This is the left side wall of a racing quadcopter's body. It closes the gap between floor and top plate, keeps grass off the boards and lets cooling air through.

Measure from the body's centre on the floor's upper face: nose −x, left −y, z up. The plates are 25 mm apart. From each, 2 mm tapping screws enter at x −92.7, −36.2, 37 and 69.3, y −18.8, reaching 5 mm in from below and 4.5 mm from above. Three 1.5 mm motor wires come in side by side at x −47.6 and again at x 47.6, up to 5.5 mm above the floor.

Boards reach y −18 amidships and y −15.9 beside the two middle screws, and propeller tips pass at y −25. Under the boards a 0.25 mm insulating film lies on the floor and reaches y −16.4 from x −55 to 55. An antenna bridge reaches y −18.5 from x 54.5 to 65.5, and a rubber damper under the top plate reaches y −18.7 at x −75.2. 5 mm posts stand at (−97.3, −16) and (68.7, −13.7), and a lamp board crosses at x 72.6. Expect knocks and wet grass. We need 2,000 a year.

With boards at y −18 and blades at −25, the wall has to be thin and flat. I mould it in ABS with a 1.5 mm skin whose outer face is at y −21. That leaves 1.5 mm to the boards, 1 mm to the antenna bridge, 0.8 mm to the damper and 4 mm to the blades.

Each screw gets a 4.4 mm boss, 7.5 mm tall, with a 1.6 mm pilot 6 mm deep, so neither screw bottoms. The bosses stop short of each other, which saves plastic at mid-height. They are filled out to the skin, so they have no undercut when the mould opens across the wall; pins from the two edges form the pilots. The bosses reach in to y −16.6, which leaves 0.7 mm to the boards beside the middle ones and 0.2 mm to the film on the floor. The ends curve round the last bosses and clear the posts, the rear one by 0.4 mm, and the lamp board.

Fifteen upright slots, 2.6 mm wide, pass the air. Two notches, 10 mm wide and 7.5 mm high, let the wires in from the bottom edge, so the wall goes on after the wires are soldered. The slots above them start higher to leave a bridge of skin.

The model, in CadQuery:

```python
"""Left wall."""

import cadquery as cq

POST_H = 25
SMALL_PILOT = 1.6
WALL_Y, WALL_T, BOSS_D, BOSS_H, PILOT_DEPTH = 21, 1.5, 4.4, 7.5, 6
BOSS_XS, BOSS_Y = (-92.7, -36.2, 37, 69.3), WALL_Y - BOSS_D / 2
GILL_FROM, GILL_PITCH, GILL_COUNT, GILL_W, GILL_Z, GILL_SHORT = -86.3, 9.8, 16, 2.6, (5.3, 20), 10
NOTCH_X, NOTCH_W, NOTCH_H = 47.6, 10, 7.5


def turned(profile):
    """The half section of a round piece, from (radius, z) corners."""
    return cq.Workplane("XZ").polyline(profile).close()


def pilot_hole():
    """Cored hole for a tapping screw, with a lead-in at its mouth."""
    r = SMALL_PILOT / 2
    section = turned([(0, 0), (r + 0.2, 0), (r, 0.3), (r - 0.03, PILOT_DEPTH), (0, PILOT_DEPTH)])
    return section.revolve(360, (0, 0), (0, 1))


WALL_PILOTS = [cq.Location((x, BOSS_Y, z), (turn, 0, 0)) for z, turn in ((0, 0), (POST_H, 180)) for x in BOSS_XS]


def side_wall():
    """The wall of the right side."""
    pilot = pilot_hole().val()
    first, last = BOSS_XS[0], BOSS_XS[-1]
    gills = [GILL_FROM + k * GILL_PITCH for k in range(GILL_COUNT)]
    gills = [x for x in gills if min(abs(x - b) for b in BOSS_XS) > 3]

    wall = (
        cq.Workplane("XY")
        .moveTo((first + last) / 2, BOSS_Y)
        .slot2D(last - first + BOSS_D, BOSS_D)
        .extrude(POST_H)
    )
    inside = (
        cq.Workplane("XY")
        .moveTo((first + last) / 2, WALL_Y - WALL_T - BOSS_D / 2)
        .rect(last - first + BOSS_D - 2 * WALL_T, BOSS_D)
        .extrude(POST_H)
    )
    wall = wall.cut(inside)

    # screw bosses
    bosses = (
        cq.Sketch()
        .push([(x, BOSS_Y) for x in BOSS_XS])
        .circle(BOSS_D / 2)
        .reset()
        .push([(x, BOSS_Y + BOSS_D / 4) for x in BOSS_XS[1:-1]])
        .rect(BOSS_D, BOSS_D / 2)
        .reset()
        .push([(x, BOSS_Y + BOSS_D / 4) for x in (first + BOSS_D / 4, last - BOSS_D / 4)])
        .rect(BOSS_D / 2, BOSS_D / 2)
        .reset()
        .clean()
    )
    for z in (0, POST_H - BOSS_H):
        wall = wall.union(cq.Workplane("XY", origin=(0, 0, z)).placeSketch(bosses).extrude(BOSS_H))

    for x in gills:
        low = GILL_SHORT if abs(abs(x) - NOTCH_X) < NOTCH_W / 2 + GILL_W else GILL_Z[0]
        wall = wall.cut(
            cq.Workplane("XZ")
            .moveTo(x, (low + GILL_Z[1]) / 2)
            .slot2D(GILL_Z[1] - low, GILL_W, 90)
            .extrude(-WALL_Y)
        )
    notches = (
        cq.Workplane("XZ")
        .pushPoints([(-NOTCH_X, 0), (NOTCH_X, 0)])
        .rect(NOTCH_W, 2 * NOTCH_H)
        .extrude(-WALL_Y)
        .edges("|Y")
        .fillet(1.5)
    )
    wall = wall.cut(notches)

    for place in WALL_PILOTS:
        wall = wall.cut(cq.Workplane(obj=pilot.moved(place)))
    return wall


result = side_wall().mirror("XZ")
```
